- Middle part of a toy robot's gearbox: it locates two mirrored drives, one each side, which covers close at x = ±9.5 mm, each with three 2.2 × 9.5 tapping screws.
- Datum: robot's mid-plane x = 0, y rearward, z from the floor.
- Motors: 20.1 across, 15.1 over the flats, 25 long. Axis along y at x = ±9.5, z = 33.05, front face at y = −3.5, shaft end at y = 11.2. Bosses 6.15 (front) and 10 (rear).
- The worm pushes the shaft rearward with about 1 N when the wheel drives forward, and forward as hard when it drives backward.
- Gear pins, 2 × 20, along x: at (y 6, z 24) from x = 0.6, its gear starting at 3.2; at (14.7, 30.0) from x = 3.3, its gear starting at 13.5.
- Wheel axle: 3.5 mm steel at (18.2, 20), turning, with a clip from x = 4.2; up to 14 N sideways.
- A fork sensor, 6 × 6 at its base and 6.9 high, enters from below at y = 6, x = 4.2, until its base lies at z = 12.6. It straddles an encoder disc, 14.6 across, whose hub is pressed on the first pin's gear and also starts at x = 3.2.
- Room: y −38 to 33, below z = 48, and from y = 27.6 rearward below the main board's plugs at z = 40.5. Underneath lie the shell's floor at z = 6, the battery bay, up to z = 18.4 forward of y = −1.8, and the end of the battery door's screw, at y = 2.6, z = 10.7.
- 100,000 yearly.

Both drives share one moulding, so their shafts line up without adjustment. It is PA6, because the greased axle runs directly in it. A web 1.3 mm thick stands in the mid-plane with a tray on each side, and the mould parts in the middle of that web.

Each tray holds half of a motor; the cover holds the other half. The cradle is 0.9 mm longer than the motor, to allow for draft and scatter. A rib stands 0.3 mm behind the shaft's end and stops it, should the worm's thrust push it that far.

Bosses end 0.2 mm short of each gear and 0.3 short of the axle's clip. The axle's bore is 3.7 mm. The pins sit in 2.05 mm holes, and the cover shuts them in.

Walls are 1.3 mm. Each cover gets three screw holes and two peg holes, one of them 0.6 mm longer, so that the pegs never fight each other.

The part in FreeCAD (millimetres):

```python
"""Gearbox frame. A web with a tray on each side for one motor and its gears.
The program's x, y and z are the robot's y, z and x, from the same origin."""

import math
import FreeCAD as App
import Part
from FreeCAD import Vector

PILOT = 1.75
BOSS = 5
AXLE_Y = 18.2
TYRE_D = 40
AXLE_Z = TYRE_D / 2
MODULE = 0.5
WORM_WHEEL_TEETH = 24
PINION_TEETH = 12
GEAR_TEETH = 30
WORM_D = 6
CENTRE_PLAY = 0.05
SPUR_CENTRES = MODULE * (PINION_TEETH + GEAR_TEETH) / 2 + CENTRE_PLAY
AXLE_AT, WORM_WHEEL_AT = (AXLE_Y, AXLE_Z), (6, 24)
MIDDLE_WAY = math.atan2(AXLE_Z - WORM_WHEEL_AT[1], AXLE_Y - WORM_WHEEL_AT[0]) + math.acos(math.dist(AXLE_AT, WORM_WHEEL_AT) / 2 / SPUR_CENTRES)
MIDDLE_AT = (WORM_WHEEL_AT[0] + SPUR_CENTRES * math.cos(MIDDLE_WAY), WORM_WHEEL_AT[1] + SPUR_CENTRES * math.sin(MIDDLE_WAY))
MOTOR_X, MOTOR_Y = 9.5, -3.5
MOTOR_Z = WORM_WHEEL_AT[1] + (MODULE * WORM_WHEEL_TEETH + WORM_D) / 2 + CENTRE_PLAY
MOTOR_D = 20.1
MOTOR_FLATS = 15.1
MOTOR_L = 25
MOTOR_SHAFT = 14.7
MOTOR_NOSE = 6.15
MOTOR_TAIL = 10
MOTOR_PLAY = (0.2, 0.7)  # at the motor's shaft end and at its tail; the draft takes 0.13 of each
DISC_SPAN = (3.2, 7.7)
MIDDLE_SPAN = (13.5, 16.5)
END_FLOAT = 0.2
PIN_SEAT = 2.05
PIN_STARTS = (0.6, 3.3)
DISC_X = 4.2
KEYED_D = 4.6
SHANK_D = 3.5
AXLE_PLAY = 0.2
AXLE_FLOAT = 0.3
CLIP_X = 4.2
SHANK_BORE = SHANK_D + AXLE_PLAY
CASE_WALL = 1.3
CASE_WEB = 0.65
CASE_BOSS = 4.4
BEARING_D = 7.8
GEAR_ROOM = [(-1.9, 38.7), (-1.9, 20.5), (2.2, 15.6), (10.2, 15.6), (14.3, 11.4), (21.9, 11.4), (26.8, 16.3), (26.8, 26.6), (20.3, 38.7)]
CASE_SCREWS = [(27.3, 11.1), (1.2, 42.8), (-33, 41)]
CASE_PEGS = [(27.4, 33.9), (-32.8, 25)]
PEG_D = 2.2
SENSOR_W = 6
SENSOR_T = 4
SENSOR_BASE = 6
SENSOR_Z = 12.6
tan = lambda degrees: math.tan(math.radians(degrees))


def disc(d, at, start, end, draft=0.0):
    """A round prism from one height to another, narrowing on the way by the draft angle."""
    height = abs(end - start)
    foot, way = Vector(at[0], at[1], start), Vector(0, 0, math.copysign(1, end - start))
    if draft:
        return Part.makeCone(d / 2, d / 2 - height * tan(draft), height, foot, way)
    return Part.makeCylinder(d / 2, height, foot, way)


def figure(points, r=0):
    """A counterclockwise polygon, its corners rounded by r, to be drawn grown all round at height z."""
    def outline(grow, z):
        spots = [Vector(x, y, z) for x, y in points]
        corners = []
        for a, b, c in zip(spots[-1:] + spots[:-1], spots, spots[1:] + spots[:1]):
            u, v = (b - a).normalize(), (c - b).normalize()
            m, n = Vector(u.y, -u.x, 0), Vector(v.y, -v.x, 0)  # outward normals
            mitre = (m + n) * (1 / (1 + m.dot(n)))
            if r:
                bend = r if u.cross(v).z > 0 else -r
                centre = b - mitre * bend
                middle = (m + n).normalize()
                corners.append([centre + way * (bend + grow) for way in (m, middle, n)])
            else:
                corners.append([b + mitre * grow])
        edges = []
        for last, corner in zip(corners[-1:] + corners[:-1], corners):
            edges.append(Part.LineSegment(last[-1], corner[0]).toShape())
            if r:
                edges.append(Part.Arc(*corner).toShape())
        return Part.Wire(edges)
    return outline


def pad(w, h, at, r=0):
    x, y = at
    return figure([(x - w / 2, y - h / 2), (x + w / 2, y - h / 2), (x + w / 2, y + h / 2), (x - w / 2, y + h / 2)], r)


def oblong(a, b, d):
    def outline(grow, z):
        p, q = Vector(a[0], a[1], z), Vector(b[0], b[1], z)
        along = (q - p).normalize() * (d / 2 + grow)
        side = Vector(along.y, -along.x, 0)
        return Part.Wire([
            Part.LineSegment(p + side, q + side).toShape(),
            Part.Arc(q + side, q + along, q - side).toShape(),
            Part.LineSegment(q - side, p - side).toShape(),
            Part.Arc(p - side, p - along, p + side).toShape(),
        ])
    return outline


def prism(outline, start, end, draft, grow=0.0):
    """The outline carried from one height to another, narrowing on the way by the draft angle."""
    inset = abs(end - start) * tan(draft)
    return Part.makeLoft([outline(grow, start), outline(grow - inset, end)], True, True)


def gear_room():
    return figure(GEAR_ROOM, 3)


def motor_room():
    nose, tail = MOTOR_PLAY
    return pad(MOTOR_L + nose + tail, MOTOR_D + 0.4, (MOTOR_Y + (nose - tail - MOTOR_L) / 2, MOTOR_Z), r=0.3)


def case_lobes():
    """Lugs for the screws and pegs, and the light barrier's sump."""
    lobe = lambda at, dy, dz: oblong(at, (at[0] + dy, at[1] + dz), BOSS)
    (low, high, front), (rear, ahead) = CASE_SCREWS, CASE_PEGS
    return [lobe(low, -2.5, 2.5), lobe(front, 3.5, 0), lobe(rear, -3.1, -1.7), lobe(ahead, 3.5, 0),
            pad(7, 6.6, (high[0] - 1, high[1] - 0.8), r=1.8),
            pad(SENSOR_BASE + 3, 4, (WORM_WHEEL_AT[0], SENSOR_Z + 0.7), r=1)]


def motor_seats():
    """Half of each seat lies in the frame and half in the cover."""
    return [Part.makeCylinder((MOTOR_NOSE + 0.1) / 2, 4, Vector(MOTOR_Y - 1, MOTOR_Z, MOTOR_X), Vector(1, 0, 0)),
            Part.makeCylinder((MOTOR_TAIL + 0.1) / 2, 3.8, Vector(MOTOR_Y - MOTOR_L - 2.8, MOTOR_Z, MOTOR_X), Vector(1, 0, 0))]


root, seat = MOTOR_X * tan(1), CLIP_X - AXLE_FLOAT
sensor_y, sensor_end = WORM_WHEEL_AT[0], DISC_X - SENSOR_W / 2 - 0.1

p = prism(gear_room(), 0, MOTOR_X, 1, CASE_WALL + root)
p = p.multiFuse([prism(motor_room(), 0, MOTOR_X, 1, CASE_WALL + root)]
                + [prism(lobe, 0, MOTOR_X, 1, root) for lobe in case_lobes()]).removeSplitter()
for room in (gear_room(), motor_room()):
    p = p.cut(prism(room, MOTOR_X, CASE_WEB, 1))

rail_top = MOTOR_X - MOTOR_FLATS / 2 - 0.05
bosses = [Part.makeBox(1.2, 12, rail_top - CASE_WEB, Vector(x - 0.6, MOTOR_Z - 6, CASE_WEB)) for x in (MOTOR_Y - 5, MOTOR_Y - 18)]
bosses += [
    disc(KEYED_D + 1.4, WORM_WHEEL_AT, CASE_WEB, DISC_SPAN[0] - END_FLOAT, 1),  # also keeps the encoder disc on its hub
    disc(CASE_BOSS + 0.2, MIDDLE_AT, CASE_WEB, MIDDLE_SPAN[0] - END_FLOAT, 0.6),
    disc(BEARING_D - 1, AXLE_AT, CASE_WEB, seat, 1),
    prism(pad(2, 5, (MOTOR_Y + MOTOR_SHAFT + 1.2, MOTOR_Z)), CASE_WEB, MOTOR_X + 1.8, 0.6),  # takes the worm's thrust
]
p = p.multiFuse(bosses).removeSplitter()

pin_top = DISC_SPAN[0] - END_FLOAT
pockets = [
    # ISO 2338 pins, 2 mm, shut in by the cover
    Part.makeCone(PIN_SEAT / 2, PIN_SEAT / 2 + 0.2, 0.2, Vector(*WORM_WHEEL_AT, pin_top - 0.2)),
    disc(PIN_SEAT, WORM_WHEEL_AT, pin_top - 0.2, PIN_STARTS[0]),
    disc(PIN_SEAT + 0.15, MIDDLE_AT, MIDDLE_SPAN[0] - END_FLOAT, PIN_STARTS[1] + 3, 0.55),
    disc(PIN_SEAT, MIDDLE_AT, PIN_STARTS[1] + 3, PIN_STARTS[1]),
    disc(1.4, MIDDLE_AT, PIN_STARTS[1], CASE_WEB, 1),
    Part.makeCone(SHANK_BORE / 2, SHANK_BORE / 2 + 0.04, seat - 0.3, Vector(*AXLE_AT, 0)),
    Part.makeCone(SHANK_BORE / 2 + 0.04, SHANK_BORE / 2 + 0.34, 0.3, Vector(*AXLE_AT, seat - 0.3)),
    disc(1.8, (CASE_SCREWS[1][0] - 2.5, CASE_SCREWS[1][1] - 2.8), MOTOR_X, CASE_WEB, 0.6),  # cores out the corner
]
pockets += [disc(PILOT + 0.05, at, MOTOR_X, CASE_WEB, 0.6) for at in CASE_SCREWS]
pockets.append(disc(PEG_D + 0.1, CASE_PEGS[0], MOTOR_X, CASE_WEB, 0.6))
pockets.append(prism(oblong((CASE_PEGS[1][0] - 0.3, CASE_PEGS[1][1]), (CASE_PEGS[1][0] + 0.3, CASE_PEGS[1][1]), PEG_D + 0.1), MOTOR_X, CASE_WEB, 0.6))
for w, z in ((SENSOR_BASE, SENSOR_Z - 0.3), (SENSOR_T, SENSOR_Z + 2.5)):  # slot for the light barrier, which goes in from below, over the disc's rim
    pockets.append(prism(pad(w + 0.35, 4, (sensor_y, z)), MOTOR_X, sensor_end, 0.6))
pockets += motor_seats()
for tool in pockets:
    p = p.cut(tool)

result = p.fuse(p.mirror(Vector(0, 0, 0), Vector(0, 0, 1))).removeSplitter()
Part.show(result)
```
